A robot's bumper ends its travel against two upright steel plates, which hang from the base plate. Each needs backing, or a hard push will fold it.
- The plate is 4 mm thick and 72 mm wide at its root.
- The bumper's stop presses rearward on it with up to 500 N, spread from 62 to 122 mm below the base plate's underside, and centred 22 mm outboard of the plate's middle.
- 56 mm behind the plate's rear face runs a cross rib, 30 mm deep, under the same base plate.
- All of these are steel, joined before coating.
- Wet surroundings, and repeated knocks.
- Two per robot, 2,000 a year.

Alone, the plate would bend about its thin direction: 500 N × 92 mm is 46 N m, and 72 by 4 mm gives only 192 mm³. That is 240 MPa, just past the yield of mild steel. A web at right angles puts the same thickness to better use.

This one is flat 4 mm steel, laser-cut and welded to the stop plate, the base plate and the cross rib, then coated with the frame.

It is 56 mm long at the top, the whole distance to the cross rib, so the same 46 N m gives 22 MPa there. It stands in line with the stop, 22 mm outboard of the plate's middle, and runs 124 mm down, past the end of the stop, so it backs the pressed zone over its whole height.

The rear edge drops 30 mm along the rib and then slopes in to 10 mm at the foot, since the moment falls away downward. The lower rear corner has a 4 mm radius. With no bend or hole, the same blank serves left and right.

The model, in CadQuery:

```python
"""Bumper gusset, drawn lying flat: x is forward, y is up. It runs from the stop plate's rear face, at x = 0, back to the cross rib; y = 0 is the base plate's underside."""

import cadquery as cq

PLATE = 4
FRAME_Z = 176  # top of the base plate
UNDER_Z = FRAME_Z - PLATE
RIB_H = 30
CROSS_RIB_Y = 488
BUMPER_LUG_Y = 548
SWITCH_Z = 80

rib, low = CROSS_RIB_Y + PLATE - BUMPER_LUG_Y, SWITCH_Z - 32 - UNDER_Z

result = (
    cq.Workplane("XY")
    .polyline([(0, 0), (0, low), (-10, low), (rib, -RIB_H), (rib, 0)])
    .close()
    .extrude(PLATE)
    .edges(cq.selectors.NearestToPointSelector((-10, low, PLATE / 2)))
    .fillet(4)
)
```
